This light grey panel tops a pool robot's nose, where fingers reach the lid's latch and the cable enters. Sizes are x behind the front axle, y from the centre, z above the floor. It lies in a 2 mm deep seat, 207 mm wide, that slopes up rearward by 0.17 and has its rim at z 195 at x 77, where the lid begins. Below, an opening spans y ±55 from x 11 back; a cable clamp ends at z 167. The latch has 3.4 mm legs at y ±44 and swings 14 degrees on 3 mm pins at x 79, z 177. Its spring, 5.8 mm inside, stands at x 58, y 0. A cable boot with 22 mm neck and 31 mm flange sits at x 48.5, y -28.5, z 177, and its hole must also pass a 21 mm plug. Four 7.3 mm handle bosses pass at x 41 and 52, y ±84.5; the handle's feet, screwed down there from below the seat, clamp the panel in it. The lid's lip ends at z 186.1. Sun and pool water act on it; 20,000 a year.

One moulding joins the visible skin, the finger recess and the latch's bearings, so the latch's position in the skin and the recess does not depend on other pieces. Its bite on the lid still depends on the panel's seat, the shell and the lid's hinge. ASA keeps its colour in the sun.

The recess is 104 mm wide with its floor at z 171. That leaves about 18 mm of depth for fingers and 2 mm between its underside and the cable clamp. Its front rises in a long cove, and its rim is rounded by 2 mm.

Two forks behind the recess straddle the latch's legs, with holes 0.02 mm under the pins' size so that knurled pins hold. A 5.2 mm peg, 7.8 mm high, centres the spring and takes a hard push on the latch. The boot's seat is raised to z 177 round a 22 mm hole, which passes the plug. A sill at z 186 lies 0.1 mm under the lid's lip and closes the gap behind the latch. Four 8.4 mm holes pass the handle's bosses. Walls are 2 mm.

The model, in CadQuery:

```python
"""Deck panel."""

import math
import cadquery as cq

DRAFT, RIB_DRAFT, SHUT_OFF = 1.0, 0.6, 4  # the last on the edges of openings, where the halves of a mould shut on each other
COVE, RIB_COVE, SEAT_COVE = 1.5, 1, 0.5  # in the corners between walls, at the roots of ribs and rims, and where room is short
PIN_FIT = 0.02
BOSS = {2.9: 6.2, 3.5: 7.4, 4.2: 8.8}


def both(places):
    """Each place and its twin across the centre plane."""
    return [(x, side * y, *rest) for x, y, *rest in places for side in (-1, 1)]


SEAM_X, GAP = 77, 0.4  # the lid's front edge, and half of the gap there
PANEL_T = 2
FACET_Z = 195
FACET_SLOPE = 0.17
EGG = [(0, 0), (1, 35), (7, 70), (21, 92), (47, 104), (78, 102), (127, 89), (179, 69), (228, 40), (244, 20), (248, 0)]
BOWL_Z, BOWL_X, BOWL_W, BOWL_R, BOWL_COVE, BOWL_SILL = 171, 14, 52, 40, (22, 8, 14), 186  # the finger recess; its cove's length, width and height
LATCH_W = 49
LATCH_LEG = 44
LATCH_LEG_T = 3.4
LATCH_PIVOT = (79, 177)
LATCH_PIN = 3
BOWL_BLEND = 2
SILL_Y = LATCH_W + 0.4
LAP_T = 2
SILL_W = 2.1
SPRING_AT = (58, 0)
SPRING_D = 7
SPRING_WIRE = 0.6
SPRING_PEG = 7.8
HANDLE_SCREWS = both([(41, 84.5), (52, 84.5)])
CABLE_AT = (48.5, -28.5)
BOOT_Z = 177
BOOT_FLANGE = 31
BOOT_NECK = 22


def lean(length, draft=DRAFT):
    return abs(length) * math.tan(math.radians(draft))


def rod(d, z0, z1, at, draft):
    """A round body that is d across at z0 and narrows toward z1."""
    return cq.Workplane(obj=cq.Solid.makeCone(
        d / 2, d / 2 - lean(z1 - z0, draft), abs(z1 - z0), cq.Vector(at[0], at[1], z0), cq.Vector(0, 0, z1 - z0)))


def block(x0, x1, y0, y1, z0, z1, draft=0, inset=0):
    """A block of the given plan at z0, which narrows toward z1."""
    length, width = x1 - x0 - 2 * inset, y1 - y0 - 2 * inset
    less = 2 * lean(z1 - z0, draft)
    return (
        cq.Workplane("XY", origin=((x0 + x1) / 2, (y0 + y1) / 2, z0))
        .rect(length, width)
        .workplane(offset=z1 - z0)
        .rect(length - less, width - less)
        .loft(ruled=True)
    )


def under(height):
    """All that lies below a height that changes with x."""
    return (
        cq.Workplane("XZ")
        .polyline([(-150, -60), (-150, height(-150)), (500, height(500)), (500, -60)])
        .close()
        .extrude(250, both=True)
    )


def spaced(points, count=25):
    run = [0]
    for a, b in zip(points, points[1:]):
        run.append(run[-1] + math.dist(a, b))
    spots, i = [], 1
    for k in range(count):
        s = run[-1] * k / (count - 1)
        while i < len(run) - 1 and run[i] <= s:
            i += 1
        t = (s - run[i - 1]) / (run[i] - run[i - 1])
        spots.append(tuple(a + (b - a) * t for a, b in zip(points[i - 1], points[i])))
    return spots


def grown(points, by):
    ring = [(points[1][0], -points[1][1]), *points, (points[-2][0], -points[-2][1])]
    return [(x + (a[1] - b[1]) * by / math.dist(a, b), y + (b[0] - a[0]) * by / math.dist(a, b)) for a, (x, y), b in zip(ring, points, ring[2:])]


def hoop(points, height):
    """The closed, symmetric wire through an outline."""
    spots = [cq.Vector(x, y, height(x)) for x, y in points]
    step = (spots[1] - spots[0]).Length
    edges = []
    for side in (1, -1):
        half = [cq.Vector(p.x, side * p.y, p.z) for p in spots][::side]
        tangents = [cq.Vector(0, side * step, 0), cq.Vector(0, -side * step, 0)]
        edges.append(cq.Edge.makeSpline(half, tangents, parameters=list(range(len(half))), scale=False))
    return cq.Wire.assembleEdges(edges)


def skin(*runs):
    """One solid from smooth runs of wires; each run starts on the last wire of the one before, with a crease."""
    sides = [
        f
        for run in runs
        for f in cq.Solid.makeLoft(run, len(run) == 2).Faces()
        if abs(f.normalAt().z) < 0.999  # without the flat ends
    ]
    ends = [cq.Face.makeFromWires(runs[0][0]), cq.Face.makeFromWires(runs[-1][-1])]
    return cq.Workplane(obj=cq.Solid.makeSolid(cq.Shell.makeShell(sides + ends)).fix())


def facet_z(x, by=0):
    return FACET_Z + FACET_SLOPE * (x - SEAM_X) + by


def egg():
    curve = cq.Edge.makeSpline([cq.Vector(x, y, 0) for x, y in EGG], [cq.Vector(0, 1, 0), cq.Vector(0, -1, 0)])
    return spaced([curve.positionAt(k / 200).toTuple()[:2] for k in range(201)])


def egg_slab(by, low, high):
    points = grown(egg(), by)
    wires = [hoop(points, lambda x: facet_z(x, low)), hoop(points, lambda x: facet_z(x, high))]
    return cq.Workplane(obj=cq.Solid.makeLoft(wires, True))


def bowl(by):
    """The finger recess, grown by a wall."""
    def row(turn, rise=0):
        long, wide, high = BOWL_COVE
        into, z = 1 - math.sin(math.radians(turn)), BOWL_Z + high - (high + by) * math.cos(math.radians(turn)) + rise
        nose, half = BOWL_X - by + (long + by) * into - lean(rise, 4), BOWL_W + by - (wide + by) * into + lean(rise, 2)
        back, r = SEAM_X - GAP - PANEL_T - 0.3 + by - lean(200 - z), half - BOWL_W + BOWL_R - 8 * into
        q = 1 + by
        mid = 1 - math.sqrt(0.5)
        return (
            cq.Workplane("XY", origin=(0, 0, z))
            .moveTo(nose, r - half)
            .threePointArc((nose + mid * r, mid * r - half), (nose + r, -half))
            .lineTo(back - q, -half)
            .threePointArc((back - mid * q, mid * q - half), (back, q - half))
            .lineTo(back, half - q)
            .threePointArc((back - mid * q, half - mid * q), (back - q, half))
            .lineTo(nose + r, half)
            .threePointArc((nose + mid * r, half - mid * r), (nose, half - r))
            .close()
            .val()
        )
    cove = [row(turn) for turn in range(5, 86, 16)]
    return skin(cove, [cove[-1], row(85, 16)])


def mouth(body, up):
    """The edges around the recess in the panel's upper (1) or lower (-1) face."""
    face = max((f for f in body.faces().vals() if up * f.normalAt().z > 0.9), key=lambda f: f.Area())
    return body.newObject(face.innerWires()[0].Edges())


FORK_END = LATCH_PIVOT[0] + 11.2

x, z = LATCH_PIVOT
panel = egg_slab(-0.7, -PANEL_T, 0)
panel = panel.union(bowl(PANEL_T).intersect(under(lambda x: facet_z(x, -0.5))))
panel = mouth(panel, -1).fillet(SEAT_COVE)
panel = panel.cut(bowl(0))
panel = mouth(panel, 1).fillet(BOWL_BLEND)
panel = panel.cut(block(SEAM_X - GAP, 300, -150, 150, 100, 300))

back = SEAM_X - GAP - PANEL_T - 0.7  # a cove at the foot of the recess's back wall
panel = panel.union(
    cq.Workplane("XZ")
    .moveTo(back - 3, BOWL_Z)
    .lineTo(back - COVE, BOWL_Z)
    .tangentArcPoint((COVE, COVE))
    .lineTo(back, BOWL_Z + 3)
    .lineTo(back + 1, BOWL_Z + 3)
    .lineTo(back + 1, BOWL_Z - 1)
    .lineTo(back - 3, BOWL_Z - 1)
    .close()
    .extrude(LATCH_LEG, both=True)
)
panel = panel.cut(block(SEAM_X - 6, SEAM_X + 1, -SILL_Y, SILL_Y, BOWL_SILL, 200, -SHUT_OFF))
panel = panel.union(block(SEAM_X - 2, SEAM_X - GAP + SILL_W, -SILL_Y, SILL_Y, BOWL_SILL - LAP_T, BOWL_SILL))  # the lid's lip shuts on this sill
panel = panel.edges(cq.selectors.NearestToPointSelector((SEAM_X - 1, 0, BOWL_SILL - LAP_T))).fillet(RIB_COVE)

# a fork for each leg of the latch
for y in (-LATCH_LEG, LATCH_LEG):
    panel = panel.union(block(SEAM_X - 2.4, FORK_END, y - 4.6, y + 4.6, BOWL_SILL, BOWL_Z - PANEL_T, RIB_DRAFT))
    panel = panel.cut(block(SEAM_X - 6, x + 9, y - LATCH_LEG_T / 2, y + LATCH_LEG_T / 2, BOWL_Z, BOWL_SILL, -RIB_DRAFT, -0.1))

# the boot's seat, the spring's peg, which takes a hard push on the latch, and the holes for the latch's pin and the handle's bosses
panel = panel.union(rod(BOOT_FLANGE + 2, BOOT_Z, BOWL_Z - 1, CABLE_AT, -3).intersect(bowl(1)))
reach = BOOT_FLANGE / 2 + 4
panel = (
    panel.edges(cq.selectors.BoxSelector(
        (CABLE_AT[0] - reach, CABLE_AT[1] - reach, BOWL_Z - 0.5),
        (CABLE_AT[0] + reach, CABLE_AT[1] + reach, BOOT_Z - 0.5),
        boundingbox=True,
    ))
    .filter(lambda e: e.Length() > 30)
    .fillet(RIB_COVE)
)
panel = panel.cut(rod(BOOT_FLANGE - 2, BOOT_Z - 2.5, BOWL_Z - PANEL_T - 1, CABLE_AT, -3).edges(">Z").fillet(RIB_COVE))
panel = panel.cut(cq.Workplane("XY", origin=(*CABLE_AT, BOOT_Z - 3)).circle(BOOT_NECK / 2).extrude(3))
panel = panel.union(rod(SPRING_D - 2 * SPRING_WIRE - 0.6, BOWL_Z, BOWL_Z + SPRING_PEG, SPRING_AT, 3))
panel = panel.cut(rod(2.4, BOWL_Z - PANEL_T, BOWL_Z + 4, SPRING_AT, 3))
panel = panel.cut(cq.Workplane("XZ").center(x, z).circle((LATCH_PIN - PIN_FIT) / 2).extrude(60, both=True))
panel = panel.cut(cq.Workplane("XY", origin=(0, 0, 180)).pushPoints(HANDLE_SCREWS).circle((BOSS[3.5] + 1) / 2).extrude(20))

result = panel
```
